- Ties the front cup of a sealant gun to its handle; one runs above the cartridge and one below, and both are the same part.
- Datum: the strap's inner face, x = 0 at the handle's front face, x positive toward the handle.
- Handle: flat seat from x = 0 to 21.7 mm, with two 4.8 mm studs at x = 6.5 and 16.5 mm.
- Cup: steel, 54 mm outside, its wall against the inner face from x = −219.7 to −233.2 mm; front corner radius 3.6 mm. It must not pull forward or drop out.
- Between cup and handle a cartridge passes within 0.75 mm of the inner face, so nothing may stand inward there.
- Load: 500 N of tension at overload, half of the gun's 1000 N proof thrust.
- Handled bare-handed on damp sites.
- 600,000 a year, two per gun.

Tension is easy to carry, so a flat strip is enough: S355 steel, 12 × 1.5 mm. Beside a 5 mm stud hole the load gives 500 / (7 × 1.5) = 48 MPa. The hole nearest the end keeps 2.5 mm of metal behind it.

At the front the strip turns inward by 5 mm over the cup's face, with a 1.2 mm inside radius that clears the cup's rounder corner. That tip locates the cup and backs up the weld. The weld starts as a pressed projection, 4 mm across and 0.9 mm high, at x = −225.4 mm. It sinks flat in welding and leaves only a shallow hollow outside, so nothing stands in the cartridge's way.

At this volume a progressive die pierces, embosses, bends and cuts off coil of the finished width, without side scrap. The long edges are rounded by 0.4 mm for the hands. Against the damp, the strap is painted together with the handle and cup, once it is staked and welded.

The model, in OpenSCAD:

```openscad
// Strap.

$fn = 96;

BAY = 232;  // cup floor to the handle's front face
EDGE_R = 0.4;  // the rounded long edges
CUP_T = 1.2;
STRAP_W = 12;
STRAP_T = 1.5;
STRAP_R = 1.2;
STRAP_TIP = 5;
STRAP_END = 21.5;
STRAP_FRONT = -BAY - CUP_T;
STUD_XS = [6.5, 16.5];
STUD_HOLE = 5;
WELD_X = -225.4;  // what welding leaves of the projection's hollow
DIMPLE_D = 3;
DIMPLE_H = 0.4;

eps = 0.01;

function dome_radius(diameter, height) =
    (pow(diameter, 2) / 4 + pow(height, 2)) / (2 * height);

// thickness along x, width along y
module section() {
    translate([STRAP_T / 2, 0])
        offset(r = EDGE_R)
            square([STRAP_T - 2 * EDGE_R, STRAP_W - 2 * EDGE_R], center = true);
}

module strap() {
    bend_x = STRAP_FRONT + STRAP_R;

    // flat
    translate([STRAP_END, 0, 0])
        rotate([0, -90, 0])
            linear_extrude(STRAP_END - bend_x + eps)
                section();

    // bend
    translate([bend_x, 0, -STRAP_R])
        rotate([90, 0, 0])
            rotate(90)
                rotate_extrude(angle = 90)
                    translate([STRAP_R, 0])
                        section();

    // lip
    translate([STRAP_FRONT - STRAP_T, 0, -STRAP_TIP])
        linear_extrude(STRAP_TIP - STRAP_R + eps)
            section();
}

module stud_holes() {
    for (x = STUD_XS)
        translate([x, 0, -eps])
            cylinder(d = STUD_HOLE, h = STRAP_T + 2 * eps);
}

module dimple() {
    ball = dome_radius(DIMPLE_D, DIMPLE_H);
    translate([WELD_X, 0, STRAP_T + ball - DIMPLE_H])
        sphere(ball);
}

difference() {
    strap();
    stud_holes();
    dimple();
}
```
